A drone's payload plate hangs under the belly at four points on rubber, and each point needs a rigid spacer that sets its height. An M4 screw passes up through the spacer into a tapped post above the belly sheet, with a washer of 16 x 1.2 mm under its head. The plate is 3.42 mm thick. A pair of rubber bushes enters its 12 mm hole from both sides; each has an 8 mm bore and a flange 16 mm across and 2 mm thick. Measured from the belly, the plate's upper face must lie at least 8 mm down, so that payload studs can slide in above it. A hard landing pulls each point down with 500 N. The place is wet and exposed, and 120 are needed a year.

The screw must be tightened hard without crushing the rubber, so the spacer has to carry the clamping force from washer to belly.

It is turned from 6061 bar in one piece: a head 16 mm across and 7 mm high, then a spigot 8 mm across and 7 mm long, with a 4.5 mm bore. The spigot fits the rubber's bore, and the head covers the upper flange.

The two flanges and the plate stack to 2 + 3.42 + 2 = 7.42 mm. A 7 mm spigot squeezes them by 0.42 mm, which takes out the rattle and stays the same however hard the screw is turned. The plate's upper face then hangs 8.8 mm below the belly.

In a landing the payload presses on the lower rubber, and the steel washer catches it. The weakest section is the chamfered end, 22.6 mm². A screw force of 3 kN gives 133 MPa there, about half of yield.

The part in build123d (millimetres):

```python
"""Payload bush. The screw clamps it solid under a post, so the payload presses on rubber and hangs on steel. z = 0 lies on the belly."""

from build123d import *

CLEAR = {2.5: 2.9, 3: 3.4, 4: 4.5, 5: 5.5}  # clearance holes
EDGE = 0.3
LEAD_IN = 0.5
DAMPER, BUSH_D, BUSH_H, BUSH_SPIGOT = (12, 8, 16, 1.5), 16, 7, 7  # the payload plate's rubber dampers: hole, bore, flange, spigot; and the bushes through them


def outline(points):
    """A flat face within the points, whichever way round they run."""
    face = Face(Wire.make_polygon(points))
    return face if face.normal_at().Z > 0 else -face


def turned(profile):
    """A round solid from (radius, z) points."""
    with BuildPart() as part:
        with BuildSketch(Plane.XZ):
            add(outline(profile))
        revolve(axis=Axis.Z)
    return part.part


bore, spigot, head, end = CLEAR[4] / 2, DAMPER[1] / 2, BUSH_D / 2, -BUSH_H - BUSH_SPIGOT

result = turned([(bore, 0), (head - EDGE, 0), (head, -EDGE), (head, EDGE - BUSH_H), (head - EDGE, -BUSH_H), (spigot, -BUSH_H), (spigot, end + LEAD_IN), (spigot - LEAD_IN, end), (bore, end)])
```
